In the shoulder end of a robot's cast aluminium arm there is a round opening, 156 mm across, through which fitters tighten the reducer's screws. Please close it.

All sizes are from the opening's axis. The seat round it is flat and lies 2 mm deep in a recess 198 mm in diameter. It has six M5 threads on a 180 mm circle, evenly spaced, and takes M5 × 12 button-head screws. The casting is 9 mm thick there. A 1 mm rubber gasket lies on the seat and should be squeezed to 0.8 mm.

The cover carries no load, but it swings with the arm, so keep it light. It must keep out dust and splashes (IP54) and come off again without damage. 300 a year.

A flat disc is all that this opening needs. I cut it by laser from 3 mm aluminium 5052, which is light and takes the arm's paint.

The diameter is 196 mm, 1 mm clear of the recess all round, so it drops in and comes out without a lever. It covers the seat to 20 mm outside the opening. The six holes are 5.5 mm on the 180 mm circle.

Thickness matters for the gasket. Neighbouring screws are 90 mm apart, and a thin sheet would bow up between them and leave the rubber loose. I choose 3 mm for that stiffness. An M5 × 12 screw then still has 8.2 mm in the casting (12 - 3 - 0.8), within its 9 mm. The edges are tumbled before coating, since fitters handle them.

The model, in build123d:

```python
"""Shoulder cover."""

import math
from types import SimpleNamespace as Sizes
from build123d import *

def polar(r, angle, x=0, y=0):
    return (x + r * math.cos(math.radians(angle)), y + r * math.sin(math.radians(angle)))


def ring(d, count, start=0, x=0, y=0):
    return tuple(polar(d / 2, start + 360 * k / count, x, y) for k in range(count))


CLEAR = {3: 3.4, 4: 4.5, 5: 5.5, 6: 6.6, 8: 9, 10: 11, 12: 13.5, 16: 17.5}
CENTRE = ((0, 0),)
UPPER_L = 840
HUBS = {"shoulder": Sizes(x=0, opening=156, cover=196, screws=ring(180, 6), clamp=(110, 150)), "elbow": Sizes(x=UPPER_L, opening=122, cover=152, screws=ring(138, 6), clamp=(80, 116))}
COVER_T = 3


def pad(sketch, z0, z1, plane=Plane.XY, mode=Mode.ADD, taper=0):
    extrude(plane.offset(z0) * sketch, abs(z1 - z0), dir=plane.z_dir * math.copysign(1, z1 - z0), taper=taper, mode=mode)


def boss(d, z0, z1, at=CENTRE, plane=Plane.XY, mode=Mode.ADD):
    with BuildSketch() as sketch:
        with Locations(*at):
            Circle(d / 2)
    pad(sketch.sketch, z0, z1, plane, mode)


def bore(d, z0, z1, at=CENTRE, plane=Plane.XY):
    boss(d, z0, z1, at, plane, Mode.SUBTRACT)


joint = "shoulder"

hub = HUBS[joint]
with BuildPart() as part:
    boss(hub.cover, 0, COVER_T)
    bore(CLEAR[5], 0, COVER_T, hub.screws)

result = part.part
```
